Please design the piece that confines the port seal of a screwed-in coolant plug. The seal is a 9 × 1.5 mm O-ring, to be squeezed 20% against the port's 15 mm spot face.

Take the plug's skirt face as datum. That face is flat out to 13.7 mm across. From it a pilot of 11.63 ±0.009 mm projects 1.1 mm towards the port, with a 0.15 mm root radius and a 15° lead over its last 0.25 mm. The O-ring rests on the pilot's end, round an 8.3 mm neck.

Your piece must stay on the plug when a fitter changes the seal, and keep a new seal from dropping out before the plug is screwed in. Tightening clamps it between skirt and port with 4.6 kN. It sees water-glycol at 10.3 bar. We use 50,000 a year.

The squeeze sets the height: 80% of 1.5 mm is 1.2 mm, plus the pilot's 1.1 mm, so the ring is 2.3 mm high. Both faces are turned, since they are clamped metal to metal.

An 11.6 mm bore presses 0.03 mm tight on the pilot, and a 0.2 mm lead-in clears the pilot's root. Beyond the press seat the bore opens to 12.3 mm to give the O-ring room. It closes again to an 11.6 mm bead near the port face, which catches the 12 mm seal by 0.2 mm a side. The flanks slope at 45°, so the seal snaps in and out.

At 14.3 mm outside, the ring stays within the spot face. Its smallest contact is on the skirt, from 12 to 13.7 mm across: 4.6 kN on 34 mm² is 135 MPa. Cold-drawn 303 stainless bears that and turns easily. The bore is cut with the skirt face, and the port face in a second chucking.

The part in CadQuery (millimetres):

```python
"""Retaining ring."""

import cadquery as cq

RING_D, RING_H = 14.3, 2.3
RING_BORE = 11.6
RING_LEAD = 0.2
PILOT_LEAD_L = 0.25
GLAND_D, GLAND_H, BEAD_H = 12.3, 1.2, 0.25  # the seal is squeezed 20% and fills 82%; the bead lies below its crown
BREAK = 0.1
CORNER_R = 0.4


def half_section(*corners):
    """A closed half section to revolve about Z, from (diameter, depth)."""
    points = [(d / 2, -depth) for d, depth in corners]
    return cq.Sketch().polygon(points + points[:1])


flank = (GLAND_D - RING_BORE) / 2
section = half_section(  # seat on the pilot, gland, and the bead behind which the port seal snaps
    (0, 0),
    (RING_BORE + 2 * RING_LEAD, 0),
    (RING_BORE, RING_LEAD),
    (RING_BORE, RING_H - GLAND_H - PILOT_LEAD_L),
    (GLAND_D, RING_H - GLAND_H - PILOT_LEAD_L + flank),
    (GLAND_D, RING_H - BEAD_H - flank),
    (RING_BORE, RING_H - BEAD_H),
    (RING_BORE, RING_H - BREAK),
    (RING_BORE + 2 * BREAK, RING_H),
    (0, RING_H),
).vertices(">X").fillet(CORNER_R)
bore = cq.Workplane("XZ").placeSketch(section).revolve(360, (0, 0), (0, 1))

ring = (
    cq.Workplane("XY")
    .circle(RING_D / 2)
    .extrude(-RING_H)
    .edges("%CIRCLE")
    .chamfer(BREAK)
    .cut(bore)
)

result = ring
```
